A conveyor roller for pallets is a steel tube, 88.9 mm outside and 82.9 mm inside, that turns on a fixed axle. Design the piece that closes one end of the tube and holds its bearing, a sealed 6205 of 25 x 52 x 15 mm. The bearing's outer face lies 4 mm inside the tube's end. A 31.75 mm sleeve on the axle comes in from outside and bears on the inner ring. The next fixed part is 6 mm beyond the tube's end. The bearing carries 0.7 kN in normal work, and 2.5 kN while a pallet's edge crosses, at 43 rpm. The outer ring turns with the roller. Yearly need: 216.

This end has to be welded to the tube and also hold a bearing true, so I turn it from S235, which welds without trouble.

An 82.6 mm spigot, 25 mm long, centres it in the tube with 0.3 mm of play. A 3 mm collar stops it at the tube's end and leaves 3 mm to the next fixed part. The collar is 88 mm across, a little under the tube, so it never stands proud.

Because the outer ring turns under the load, it must not creep in its seat. The bore is 51.98 mm for the 52 mm ring, a light press. The bearing goes in against a 44 mm shoulder 22 mm deep, which puts its outer face 7 mm below the collar, or 4 mm inside the tube. The 56 mm mouth leads the ring in and leaves the sleeve free. Zinc plating follows after welding. The seat is left small until then and bored to 51.98 mm last, true to the tube: weld heat distorts it, and 0.008 mm of zinc on its wall would add 0.016 mm to a press of 0.02 mm.

The model, in CadQuery:

```python
"""Roller end. z = 0 is the collar's outer face, 3 mm outside the tube's end; z runs into the tube."""

import cadquery as cq

COLLAR = 3
BEARING_IN = 7
BEARING_W = 15
BEARING_SEAT = 51.98
COLLAR_R, BODY_R, LENGTH = 88 / 2, 82.6 / 2, 28
MOUTH_R, MOUTH_DEPTH = 56 / 2, 4
SEAT_R, SEAT_END = BEARING_SEAT / 2, BEARING_IN + BEARING_W
BORE_R = 44 / 2
EDGE = 0.5

# (radius, z) along the stepped outside, with a lead-in chamfer on every outer edge
outside = [
    (COLLAR_R - EDGE, 0),
    (COLLAR_R, EDGE),
    (COLLAR_R, COLLAR - EDGE),
    (COLLAR_R - EDGE, COLLAR),
    (BODY_R, COLLAR),
    (BODY_R, LENGTH - EDGE),
    (BODY_R - EDGE, LENGTH),
]

# and back along the stepped bore
bore = [
    (BORE_R + EDGE, LENGTH),
    (BORE_R, LENGTH - EDGE),
    (BORE_R, SEAT_END + EDGE),
    (BORE_R + EDGE, SEAT_END),
    (SEAT_R, SEAT_END),
    (SEAT_R, MOUTH_DEPTH + EDGE),
    (SEAT_R + EDGE, MOUTH_DEPTH),
    (MOUTH_R, MOUTH_DEPTH),
    (MOUTH_R, EDGE),
    (MOUTH_R + EDGE, 0),
]

result = (
    cq.Workplane("XZ")
    .polyline(outside + bore)
    .close()
    .revolve(360, (0, 0, 0), (0, 1, 0))
)
```
